Air at 5 bar, 6 at most, has to become a fast jet that draws vacuum inside an acetal ejector housing, 9.3 mm outside. Measured from the housing's inlet end, its mouth has a 7.5 mm bore, side windows open from 4.1 to 7.1 mm, and the next nozzle has its 2.8 mm mouth at 7.5 mm. Three legs of that nozzle, on a 2.95 mm radius, end at 4.05 mm and need a stop. Behind the housing, the block's 9.5 mm bore ends in a step 1.5 mm away and goes on as a reamed 6 mm bore, 5 mm long, which brings the air. At 5 bar each jet may use 60 litres a minute; a gripper has two, so 3,000 are needed a year.

The air budget sets the jet. At 1 mm bore and a full 5 bar it passes 0.785 mm² x 199 m/s x 6 bar absolute, or 56 litres a minute. It flares to 1.3 mm at the exit. A small true bore on the axis of its seat suits turned brass.

A smooth plug, 0.08 mm over the housing's bore, presses in. It is 3.8 mm long, so it stops 0.3 mm short of the windows, and its front face stops the legs with 0.25 mm to spare. Beyond it the nose tapers from 4.4 to 2.2 mm, so that air from the windows gets round it. The tip ends 1 mm before the next mouth.

A 1.5 mm collar fills the gap between step and housing. The 5.92 mm spigot behind it carries an O-ring in the reamed bore. At 6 bar the air pushes with 17 N, into the seat and not out of it. The 2.8 mm feed bore has nearly eight times the jet's area.

The model, in CadQuery:

```python
"""Drive nozzle."""

from math import radians, tan
import cadquery as cq

INLET_D = 6
RING_SEAT = 0.75  # for O-rings of 1 mm cord
PRESS = 0.08  # brass in plastic
CARTRIDGE_D = 9.3
SEAT_D = 7.5
RING_SLOT = 1.3
JET_D, JET_EXIT_D, JET_TIP, JET_TIP_D, JET_ROOT_D = 1, 1.3, 6.5, 2.2, 4.4
NOZZLE_COLLAR, NOZZLE_PLUG, NOZZLE_BACK, NOZZLE_RING = 1.5, 3.8, 5.9, -4.7
NOZZLE_BORE, NOZZLE_BORE_L, SPIGOT_D = 2.8, 9, 5.92


def point_of(d):
    """The length of a 118 degree drill's point."""
    return d / 2 / tan(radians(59))


def turned(*profile):
    """A solid of revolution about z, from its (radius, z) corners."""
    return cq.Workplane("XZ").polyline(profile).close().revolve(360, (0, 0, 0), (0, 1, 0))


def drilled(d, depth):
    """What a twist drill takes out, down from z = 0."""
    return turned((0, 0), (d / 2, 0), (d / 2, -depth), (0, -depth - point_of(d)))


def nozzle_inlet_profile():
    """The drive nozzle's outside from its inlet end up to the collar, without the O-ring's groove."""
    spigot = SPIGOT_D / 2
    return [(spigot - 0.3, -NOZZLE_BACK), (spigot, 0.3 - NOZZLE_BACK), (spigot, -NOZZLE_COLLAR), (CARTRIDGE_D / 2 - 0.3, -NOZZLE_COLLAR), (CARTRIDGE_D / 2, 0.3 - NOZZLE_COLLAR)]


def nozzle_tip_profile():
    """The drive nozzle's outside from its tip back to the collar."""
    plug = (SEAT_D + PRESS) / 2
    return [(JET_TIP_D / 2, JET_TIP), (JET_ROOT_D / 2, NOZZLE_PLUG), (plug - 0.3, NOZZLE_PLUG), (plug, NOZZLE_PLUG - 0.3), (plug, 0), (CARTRIDGE_D / 2, 0)]


ring_groove = (
    cq.Workplane("XZ")
    .moveTo(INLET_D / 2 - RING_SEAT, NOZZLE_RING)
    .rect(2, RING_SLOT, centered=False)
    .revolve(360, (0, 0, 0), (0, 1, 0))
)
bore = drilled(NOZZLE_BORE, NOZZLE_BORE_L).rotate((0, 0, 0), (1, 0, 0), 180).translate((0, 0, -NOZZLE_BACK))

nozzle = (
    turned((0, -NOZZLE_BACK), *nozzle_inlet_profile(), *nozzle_tip_profile()[::-1], (0, JET_TIP))
    .cut(ring_groove)
    .cut(bore)
    .faces(">Z")
    .workplane()
    .cskHole(JET_D, JET_EXIT_D, 60, depth=JET_TIP)
)

result = nozzle
```
